Lowest of three buoyancy blocks in a corner stack. It must lift at least 46 kg in seawater at 6,000 m.

Datum: centre of its underside, Z up, with +X and +Y facing out of the lander. It stands on a 40 mm tube along the diagonal, held by M10 bolts at (−55, −55) and (140, 140). The next block, 480 mm square, stands on it at Z = 520. On each outer face, 240 mm out, a plate 44 wide and 5 thick joins the two. It reaches 46 mm below the joint, with an M10 bolt 25 below, and mustn't stand proud. On the −Y face, at 240 mm, a steadying tab has an M10 bolt at X = −200.5, Z = 278, which carries the stack on the crane, 4,070 N.

Afloat, the stack pulls up on the tube with 1,450 N. Four blocks a year.

Ordinary foam would be crushed at 6,000 m, so this is syntactic foam, glass microspheres in epoxy at 0.6 g/cm³. A block of 480 × 480 × 520 mm holds 0.120 m³ and lifts 0.120 × (1,028 − 600) = 51 kg.

At four a year it is routed from a cast block, with no mould of its own. The upright edges get a 3 mm chamfer, as sharp foam chips.

Foam doesn't hold a thread. Every bolt has a bonded insert in a hole 20 mm across and 36 deep. The stack lifts through the block's middle, 78 mm from the inner bottom bolt and 198 mm from the outer one. The inner bolt so takes 1,450 × 198 / 276 = 1,040 N, and over π × 20 × 36 = 2,260 mm² the bond sees 0.5 MPa.

The joining plates lie in recesses 6 mm deep, 50 wide and 50 down from the top edge. That puts a 5 mm plate below the face, with a few millimetres of room round it. The tab's insert bears sideways on the foam with 4,070 / (20 × 36) = 5.7 MPa on average. The 5 mm tab pulls outside the face, though, 20.5 mm from the insert's middle, which makes it 5.7 × (1 + 6 × 20.5 / 36) = 25 MPa at the mouth. Foam of this grade bears some 40 MPa in plain compression, so it holds. Paint seals the surface.

The part in CadQuery (millimetres):

```python
"""Base block."""

from math import sqrt
import cadquery as cq

STACK_BOLTS_R = (700, 976)
FOAM_OUT = 790
BLOCK = 480
BASE_BLOCK_H = 520
BLOCK_EDGE = 3
BLOCK_XY = FOAM_OUT - BLOCK / 2
LINK_PITCH = 50
RECESS_W, RECESS_H, RECESS_DEPTH, RECESS_R = 50, 50, 6, 3.5
INSERTS = {6: (12, 26), 8: (16, 36), 10: (20, 36)}  # diameter and length of the bonded insert for each thread
TAB_T = 5
TAB_HOLE = 42
BASE_TAB_Z = 278

TAB_CORNER = FOAM_OUT - BLOCK - TAB_T / 2

insert_d, insert_l = INSERTS[10]
link_z = BASE_BLOCK_H - LINK_PITCH / 2
link_mouth = BLOCK / 2 - RECESS_DEPTH

block = (
    cq.Workplane("XY")
    .box(BLOCK, BLOCK, BASE_BLOCK_H, centered=(True, True, False))
    .edges("|Z")
    .chamfer(BLOCK_EDGE)
)

# The block's outer faces are +X and +Y: each has a recess at the top joint and a link insert in it.
recess_x = (
    cq.Workplane("YZ", origin=(BLOCK / 2, 0, BASE_BLOCK_H))
    .rect(RECESS_W, 2 * RECESS_H)
    .extrude(-RECESS_DEPTH)
    .edges("|X")
    .fillet(RECESS_R)
)
recess_y = (
    cq.Workplane("XZ", origin=(0, BLOCK / 2, BASE_BLOCK_H))
    .rect(RECESS_W, 2 * RECESS_H)
    .extrude(RECESS_DEPTH)
    .edges("|Y")
    .fillet(RECESS_R)
)
link_x = cq.Workplane("YZ", origin=(link_mouth, 0, link_z)).circle(insert_d / 2).extrude(-insert_l)
link_y = cq.Workplane("XZ", origin=(0, link_mouth, link_z)).circle(insert_d / 2).extrude(insert_l)

tab_insert = (
    cq.Workplane("XZ", origin=(TAB_CORNER + TAB_HOLE - BLOCK_XY, -BLOCK / 2, BASE_TAB_Z))
    .circle(insert_d / 2)
    .extrude(-insert_l)
)

stack_inserts = (
    cq.Workplane("XY")
    .pushPoints([(r / sqrt(2) - BLOCK_XY, r / sqrt(2) - BLOCK_XY) for r in STACK_BOLTS_R])
    .circle(insert_d / 2)
    .extrude(insert_l)
)

result = (
    block.cut(recess_x)
    .cut(recess_y)
    .cut(link_x)
    .cut(link_y)
    .cut(tab_insert)
    .cut(stack_inserts)
)
```
